Under the power distribution board of a battery-driven drone lies a structural plate of phenolic laminate, which can gather damp and dirt. Something has to separate the two electrically, and give the heavy battery leads a smooth bed.

- The board measures 96 × 64 mm, and its underside is 10 mm above the plate. Solder ends reach 0.8 mm below it.
- Four spacers, 6 mm in diameter, stand on the plate in a 30.5 mm square about the board's centre.
- Leads 8 mm thick run between plate and board, so little height can be given up.
- Adhesive tape fixes the part to the plate.
- Voltage: 50.4 V at most.
- The nearest other units are more than 80 mm from the board's centre, fore and aft.
- Dew and vibration; -10 to 40 °C outside, warmer beside the board.
- Quantity: 300 a year.

Height is what is scarce: 10 mm less an 8 mm lead leaves 2 mm, less 0.8 mm for the solder ends. A 0.5 mm sheet of PET fits into the remaining 1.2 mm. It insulates far beyond 50.4 V, takes up little water and is smooth enough for the leads to lie on.

The sheet is 104 × 72 mm, so it stands out 4 mm beyond the board on every side, and a stray strand or drop at the edge still meets plastic first. Nothing near the board limits that.

Four 6.5 mm holes on the 30.5 mm square go round the 6 mm spacers. The spacers therefore stand on the plate itself, and the plastic doesn't creep under the screws' clamping force. The corners have a 4 mm radius, so they don't catch and lift. Double-sided tape 0.1 mm thick, kept clear of the holes, holds the sheet down against vibration; of the 1.2 mm, 0.6 mm is then still free. A laser cuts the outline and holes in one pass, without a die.

The part in build123d (millimetres):

```python
"""Insulating sheet."""

from build123d import *

STACK = 30.5  # the 30.5 mm square M3 pattern of FPV boards
SHEET, SHEET_T, SHEET_CORNER, SHEET_HOLE = (104, 72), 0.5, 4, 6.5


def square_pattern(pitch, y=0):
    return [(sx * pitch / 2, y + sy * pitch / 2) for sx, sy in ((1, 1), (-1, 1), (-1, -1), (1, -1))]


with BuildPart() as sheet:
    with BuildSketch():
        RectangleRounded(*SHEET, SHEET_CORNER)
        with Locations(*square_pattern(STACK)):
            Circle(SHEET_HOLE / 2, mode=Mode.SUBTRACT)
    extrude(amount=SHEET_T)

result = sheet.part
```
